Two posts carry the control box and sensor roof of a driverless truck. Heights are from the post's foot.

- The roof rests on top, at 704.
- The box hangs on the rear face by M6 screws at 239 and 460, behind ears 30 wide.
- Leads come in from the side at 28, several at once, and one has a 15 mm plug. On the right post they leave to the rear at 269 and 398; on the left one only at 398.
- Plates 3 mm thick hold the foot, front and rear.
- The box weighs up to 15 kg and the roof 10 kg, shared by both posts. The truck brakes at up to 5 m/s².
- The roof's laser sensor needs a steady seat.
- Indoors; 240 a year, and one part for both sides is welcome.

Leads have to run up inside, so the post is a tube: 30 × 60 × 3 mm in S235, sawn to 704 mm and drilled. Its 30 mm side matches the box's ears, and the 60 mm side lies along the truck, where braking bends it. Half of box and roof at 5 m/s² gives about 31 N m at the foot, or 4 MPa. With the foot held fast, the top moves by only about 0.1 mm, so the sensor's seat stays steady.

The side entry is 32 mm and goes through both walls, and the rear wall has both 20 mm exits. That makes left and right posts the same piece; on the left one the lower exit stays unused behind the box.

A 3 mm wall would hold only three turns of an M6 thread. I drill 9 mm holes for blind rivet nuts instead. The post is powder coated together with the gantry it is welded into.

The model, in CadQuery:

```python
"""Upper post."""

import cadquery as cq

RIVET_NUT_D = 9
CABLE_WAY_D = 32
POST_W = 30
POST_D = 60
POST_T = 3
UPPER_POST_Z = 1187
ROOF_Z = 1891
SHOULDER_WAY = 1215
BOX_Z = 1506
BOX_SCREWS, BOX_WAY, LOW_BOX_WAY = (-80, 141), 79, -50  # from the box's middle


def box_tube(width, depth, wall, length):
    outside = cq.Workplane("XY").rect(width, depth).extrude(length).edges("|Z").fillet(wall + 1)
    inside = cq.Workplane("XY").rect(width - 2 * wall, depth - 2 * wall).extrude(length).edges("|Z").fillet(1)
    return outside.cut(inside)


def make_upper_post():
    cable_way = (
        cq.Workplane("YZ")
        .center(0, SHOULDER_WAY - UPPER_POST_Z)
        .circle(CABLE_WAY_D / 2)
        .extrude(POST_W, both=True)
    )
    box_ways = (
        cq.Workplane("XZ")
        .pushPoints([(0, BOX_Z + z - UPPER_POST_Z) for z in (BOX_WAY, LOW_BOX_WAY)])
        .circle(20 / 2)
        .extrude(POST_D)
    )
    rivet_nuts = (
        cq.Workplane("XZ")
        .pushPoints([(0, BOX_Z + z - UPPER_POST_Z) for z in BOX_SCREWS])
        .circle(RIVET_NUT_D / 2)
        .extrude(POST_D)
    )
    post = box_tube(POST_W, POST_D, POST_T, ROOF_Z - UPPER_POST_Z)
    return post.cut(cable_way).cut(box_ways).cut(rivet_nuts)


result = make_upper_post()
```
